Links a solenoid valve to the inlet of a chiller's evaporator, so that hot gas can trim the cooling.

- Datum: centre of the valve; x right, y to the rear, z up (mm).
- Valve socket: mouth at x = -28, facing -x, bore 6.5, at least 8 deep.
- Evaporator inlet: socket mouth at (-13, 105.5, 99), facing up, bore 6.5, 8 deep.
- Both joints are torch-brazed.
- A sheet wall stands in front at y = -16. The cabinet's lid is at z = 134. The tank's insulation lies below z = 67 from y = 86 rearward.
- Pressure: up to 24 bar. The valve pulses, so the pipe warms and cools often.
- Make 2,000 a year.

The inlet faces up and the valve faces sideways, so the pipe has to climb and come down from above. It leaves the valve to the left, rises to z = 123, crosses 110 mm to the rear and drops into the inlet. The long upright and the crossing can flex as the pipe warms and cools, which spares the brazed joints.

The height follows from the last bend. With a radius of 13 mm it ends at z = 110, and 11 mm of straight tube stays free above the socket for the torch. The top of the pipe is then 8 mm under the lid. The upright stands 13 mm clear of the wall.

Copper tube of 6.35 x 0.75 mm fits both sockets and sees 2.4 x 4.85 / 1.5 = 8 MPa at 24 bar. One radius serves all three bends. The tube enters the valve by 8 mm and the inlet by 7 mm, so it doesn't touch bottom there.

The part in FreeCAD (millimetres):

```python
"""Gas pipe, drawn in the cabinet's coordinates: the brief's datum, the centre of the valve, is at (75, 115, 355) here. The axes point the same way."""

import FreeCAD as App
import Part
from FreeCAD import Vector
from math import cos, tan

X = Vector(1, 0, 0)
WALL_Y = 99
TANK_FRONT = 211
TANK_BACK = 366
TANK_Y = (TANK_FRONT + TANK_BACK) / 2
LINE_D = 6.35
TUBE_WALL = 0.75
LAP = 8
LINE_BEND = 13
COIL_R = 68
RISER_TOP = 436
FEED_AT = (62, TANK_Y - COIL_R)
REDUCER_H = 18
GAS_VALVE_AT = Vector(75, WALL_Y + 16, 355)
GAS_VALVE_ARM = 28
GAS_ARCH = 478
GAS_LINE = [GAS_VALVE_AT - X * (GAS_VALVE_ARM - LAP), *[(GAS_VALVE_AT.x - 45, GAS_VALVE_AT.y, z) for z in (GAS_VALVE_AT.z, GAS_ARCH)],
            (*FEED_AT, GAS_ARCH), (*FEED_AT, RISER_TOP + REDUCER_H - LAP + 1)]


def bent_line(points, radii):
    """Straight runs with a tangent arc at each corner."""
    edges = []
    here = points[0]
    for a, corner, b, radius in zip(points, points[1:], points[2:], radii):
        before, after = (corner - a).normalize(), (b - corner).normalize()
        half = before.getAngle(after) / 2
        setback = radius * tan(half)
        start = corner - before * setback
        if (start - here).Length > 1e-6:
            edges.append(Part.LineSegment(here, start).toShape())
        here = corner + after * setback
        inward = (after - before).normalize()
        middle = corner + inward * (radius / cos(half) - radius)
        edges.append(Part.Arc(start, middle, here).toShape())
    edges.append(Part.LineSegment(here, points[-1]).toShape())
    return Part.Wire(edges)


def pipe(points, d, wall, radius):
    """Tube along straight runs, bent at the corners."""
    points = [Vector(p) for p in points]
    way = bent_line(points, [radius] * len(points))
    outer, inner = (
        way.makePipeShell([Part.Wire(Part.makeCircle(r, points[0], points[1] - points[0]))], True, False)
        for r in (d / 2, d / 2 - wall)
    )
    return outer.cut(inner)


result = pipe(GAS_LINE, LINE_D, TUBE_WALL, LINE_BEND)
Part.show(result)
```
